- One coil on one tooth of a three-phase stator; eight in series make a phase. In two of the phases, one of the eight is a pair of coils in parallel.
- Datum: motor axis, output face z = 0.
- Tooth: 1.66 mm wide with its coating, usable from r 14.88 to 19.62. The iron runs from z 3.8 to 13.6. A plastic core carries on upward to z 16.3 and ends in a half-round.
- Neighbouring teeth stand every 13.85°, with equal coils. The slots open inward, 1.1 mm wide.
- Room: z 1.7 to 18.5.
- Both ends must leave at the bottom, where the coils are linked.
- Duty: 3.3 A rms continuously, 13.3 A for a second. At the latter it must give 250 ampere-turns. A phase must stay under 0.6 ohm cold.
- Windings reach about 105 °C.
- 39,000 a year.

250/13.3 asks for 19 turns. The slot takes 0.45 mm enamelled copper in two layers on each side of the tooth. One layer runs inward to the shoe and the second comes back, so both ends finish at the slot's floor and leave below by 0.5 mm.

A turn averages about 33 mm, so the wire is 0.63 m long. Its resistance is 0.0172 × 0.63/0.159 = 0.068 ohm, and eight make 0.55 ohm, inside the limit. A phase with a parallel pair has 0.51 ohm. Rated loss is 3.3² × 0.068 = 0.74 W a coil cold, and 0.74 × (1 + 0.0039 × 85) = 0.99 W at 105 °C.

The outer layer reaches 1.76 mm from the tooth's middle, which leaves less than 0.2 mm to the next coil near the shoe. No winding needle passes there. The coil is wound by hand through the slot's mouth, and the last turns are threaded in from the ends. Half-round heads follow the plastic core above and keep the top at z 18.1.

CAD program (FreeCAD, mm):

```python
"""Small stator coil."""

import FreeCAD as App
import Part
from FreeCAD import Vector

ROOM = 0.3  # between what turns and what stands
FLOOR = 1.5
SHOE = 0.5
EPOXY, ENAMEL = 0.08, 0.025  # the slot coat; the wire's enamel, on its diameter
WIRE_GAP, WIRE_TAIL = 0.02, 0.5
MAGNET_OVERHANG = 0.3
MAGNET_TAIL = 0.8  # the magnets reach past the back iron's end, down to the Hall sensors
RING_FLANGE = 1.3
BOARD = 0.6

# Base
belly_z = 0.2
# Stator
stator_r, slot_r, coil_top, wire, turns = 14.3, 19.7, 18.1, 0.45, 19
tooth = 1.5

# Levels, from the rear cover's floor up
floor_top = belly_z + FLOOR
ring_z = floor_top - BOARD
ring_flange_top = ring_z + RING_FLANGE
magnet_z = ring_flange_top + ROOM
iron_z = magnet_z + MAGNET_TAIL
stack_z = iron_z + MAGNET_OVERHANG
shoe_r = stator_r + SHOE
# A coil: its two layers' distances from the tooth's middle, and the level at which its half-round heads begin
wire_pitch = wire + ENAMEL
layers = [tooth / 2 + EPOXY + wire_pitch / 2 + k * (wire + WIRE_GAP) for k in range(2)]
coil_half = layers[1] + wire / 2
head_z = coil_top - coil_half


def coil_legs():
    """Where the wire runs up and down beside a tooth on +x, leg by leg: one layer goes in toward the shoe, and the second comes back."""
    outer, inner = slot_r - EPOXY - wire_pitch / 2, shoe_r + EPOXY + wire_pitch / 2
    places = [outer + (inner - outer) * k / (turns - 1) for k in range(turns)]
    legs = [(x, layers[0]) for x in places] + [(x, layers[1]) for x in places[::-1]]
    return [(x, y * (-1) ** (k + 1)) for k, (x, y) in enumerate(legs)]


def make_coil():
    """One wire, wound by hand round an iron tooth and the insulator on it. It goes in through the slot's mouth; once the coil meets
    its neighbour, the last turns are threaded through the slot from its ends."""
    legs, low, high = coil_legs(), stack_z, head_z
    edges = []
    for k, leg in enumerate(legs):
        bottom = Vector(*leg, low - WIRE_TAIL * (k in (0, len(legs) - 1)))
        top = Vector(*leg, high)
        start, end = (top, bottom) if k % 2 else (bottom, top)
        edges.append(Part.LineSegment(start, end).toShape())
        if k < len(legs) - 1:
            z, way = (low, -1) if k % 2 else (high, 1)
            here, following = Vector(*leg, z), Vector(*legs[k + 1], z)
            radius = (following - here).Length / 2
            middle = (here + following) * 0.5 + Vector(0, 0, way * radius)
            edges.append(Part.Arc(here, middle, following).toShape())
    path = Part.Wire(edges)
    section = Part.Circle(Vector(*legs[0], low - WIRE_TAIL), Vector(0, 0, 1), wire / 2)
    return path.makePipeShell([Part.Wire(section.toShape())], True, False)


result = make_coil()
Part.show(result)
```
